An upright granite quill, 85 mm wide and 70 mm deep, slides on air pads in a measuring machine's carriage. At two levels something must reach round its front and sides and hold four pads.

Datum: quill axis, and the pads' centre height. The pads are 40 mm in diameter and 16 mm high, need 3 mm of play behind them, and hang on M12×1 studs that must be adjustable from outside. Two bear on the front face and one on each side at y = 0. Their air fittings point up, starting 19 mm above centre.

The carriage plate's front face lies 54 mm behind the axis. Its M6 screws come from behind at x = ±71.5 mm, 12 mm below and 5 mm above centre. A spring presses one side pad with 270 N; another behind the quill pushes 270 N onto the front pair. Two per machine, 240 a year.

Three sides to hold and a plate on the fourth make this a U that the carriage plate closes into a frame. The inside is 123 mm wide, which is the quill plus 19 mm a side for pad and play. All walls are 20 mm thick, so each stud has a long thread and can be set and locked from outside.

The front pads sit at x = ±21.5 mm. That is as wide as the 85 mm face allows, and 3 mm remain between them.

The yoke is 35 mm high, from 21 mm below the pads' centres to 14 mm above, so the air fittings stay clear. Taken as a free arm 54 mm long, one side bends 270 × 54³ / (3 × 69,000 × 23,333) = 9 µm under the spring. The closed frame bends less, and the load is constant, so it is set out when the studs are adjusted.

It is milled from 6061 plate in two set-ups, and the edge holes are drilled in a jig. The outer front corners are chamfered 12 mm.

The part in OpenSCAD (millimetres):

```openscad
// Quill yoke.

$fn = 96;

QUILL_W = 85;
QUILL_D = 70;
PAD_H = 16;
PAD_BACKLASH = 3;  // room behind a pad
WALL = 20;         // the wall that takes its stud
PAD_ROOM = PAD_H + PAD_BACKLASH;
FRONT_PLATE_Y = QUILL_D / 2 + PAD_ROOM;
Z_PAD_X = 21.5;
YOKE_T = 35;
YOKE_BELOW = 21;
YOKE_SCREW_X = QUILL_W / 2 + PAD_ROOM + WALL / 2;
YOKE_SCREW_Z = [-12, 5];
YOKE_SCREW_D = 6;
YOKE_SCREW_PITCH = 1;
YOKE_SCREW_DEPTH = 14;
STUD_D = 12;
CORNER_CHAMFER = 12;
WINDOW_R = 10;

SIDES = [-1, 1];
eps = 0.01;

w = QUILL_W / 2 + PAD_ROOM;
d = FRONT_PLATE_Y;

// A rectangle with rounded corners.
module window(xs, ys, radius) {
    translate([xs[0] + radius, ys[0] + radius])
        offset(r = radius)
            square([xs[1] - xs[0] - 2 * radius, ys[1] - ys[0] - 2 * radius]);
}

module yoke_profile() {
    difference() {
        polygon([
            [-w - WALL + CORNER_CHAMFER, -d - WALL],
            [w + WALL - CORNER_CHAMFER, -d - WALL],
            [w + WALL, -d - WALL + CORNER_CHAMFER],
            [w + WALL, d],
            [-w - WALL, d],
            [-w - WALL, -d - WALL + CORNER_CHAMFER]
        ]);
        window([-w, w], [-d, d + 20], WINDOW_R);
    }
}

// A stud's hole through the wall, along +z.
module stud_seat() {
    translate([0, 0, -eps])
        cylinder(d = STUD_D, h = WALL + 2 * eps);
}

// A blind tapped hole along +z, drilled three pitches deeper.
module blind_tap(d, depth, pitch) {
    translate([0, 0, -eps]) {
        cylinder(d = d, h = depth + eps);
        cylinder(d = d - pitch, h = depth + 3 * pitch + eps);
    }
}

module quill_yoke() {
    difference() {
        translate([0, 0, -YOKE_BELOW])
            linear_extrude(YOKE_T)
                yoke_profile();

        // Threads for the pads' studs
        for (s = SIDES)
            translate([s * Z_PAD_X, -d, 0])
                rotate([90, 0, 0])
                    stud_seat();
        for (s = SIDES)
            translate([s * w, 0, 0])
                rotate([0, s * 90, 0])
                    stud_seat();

        // Screws in the ends of the arms
        for (s = SIDES, z = YOKE_SCREW_Z)
            translate([s * YOKE_SCREW_X, d, z])
                rotate([90, 0, 0])
                    blind_tap(YOKE_SCREW_D, YOKE_SCREW_DEPTH, YOKE_SCREW_PITCH);
    }
}

quill_yoke();
```
